Design the cross member at the rear of an underwater crawler's chassis. It ties the two side walls together behind the track motors and holds the slurry outlet pipe.

Datum: the middle of the body floor's underside. The walls' inner faces are at ±302 mm, and their rear edges end 290 below the floor. The pipe, 108 outside, passes through at 155 below, on the middle. The motors, 104 square, reach 200 inward from the walls, with their axes 250 below the floor, and end 6 mm in front of the plate. Their upper bolts and hose ends must be reached from behind.

The hose that the crawler tows can pull the pipe with 5 kN along its axis. Silty water, hands at the edges. 60 a year.

One 8 mm plate of S235, 604 × 290, fills the space between walls and floor and is welded along three edges. Laser cutting gives the outline and all openings at once.

The pipe hole is 108.4, which leaves 0.2 all round for the weld. Two windows, 130 × 140, stand 190 to each side and 115 below the floor. They lie above the motors, so bolts and spanners pass through them, and a hand reaches the hose ends. Their 40 mm corners avoid sharp notches.

For the towing pull I count only the side welds: 5 kN × 604 / 8 = 378 N m. Through the pipe hole 181.6 mm of height remains, with a modulus of 1940 mm³, so the stress is 195 MPa. That is under the 235 yield if the walls hold the plate's ends rigidly. The floor weld relieves it, and a pull test should confirm it. Free edges are broken by 0.3.

The model, in build123d:

```python
"""Tail plate. Ties the side walls together behind the final drives, and carries the discharge pipe.

Drawn flat: x across, y up from the ground, z forward from the rear face. The floor's underside, the brief's datum, lies at y = 405.
"""

from build123d import *

FRAME_T = 8
WALL_X = 302
BODY_LOW = 405
PIPE_D = 108
PIPE_Z = 250
WELD_GAP = 0.2
BREAK = 0.3  # on the cut edges of sheets that a hand meets; small pieces are tumbled instead
CUT = Mode.SUBTRACT


def row(count, pitch, middle=0):
    return [middle + (k - (count - 1) / 2) * pitch for k in range(count)]


def holes(d, *points):
    with Locations(*points):
        Circle(d / 2, mode=CUT)


def break_edges(sheet, t, edge):
    """Chamfers the cut edges on both faces of a sheet, but not the round holes, which screws, pipes and caps fill; edge 0 leaves the blank as it is cut."""
    skins = sheet.faces().filter_by(lambda face: all(abs(side.length - t) > 1e-3 for side in face.edges()))
    sides = [side for skin in skins for side in skin.edges() if not side.is_closed]
    if edge:
        chamfer([side for side in sides if sides.count(side) == 1], edge)


edge = BREAK

with BuildPart() as plate:
    with BuildSketch():
        with Locations((0, BODY_LOW)):
            Rectangle(2 * WALL_X, 290, align=(Align.CENTER, Align.MAX))
        holes(PIPE_D + 2 * WELD_GAP, (0, PIPE_Z))
        with Locations(*[(x, 290) for x in row(2, 380)]):
            RectangleRounded(130, 140, 40, mode=CUT)
    extrude(amount=FRAME_T)
    break_edges(plate, FRAME_T, edge)

result = plate.part
```
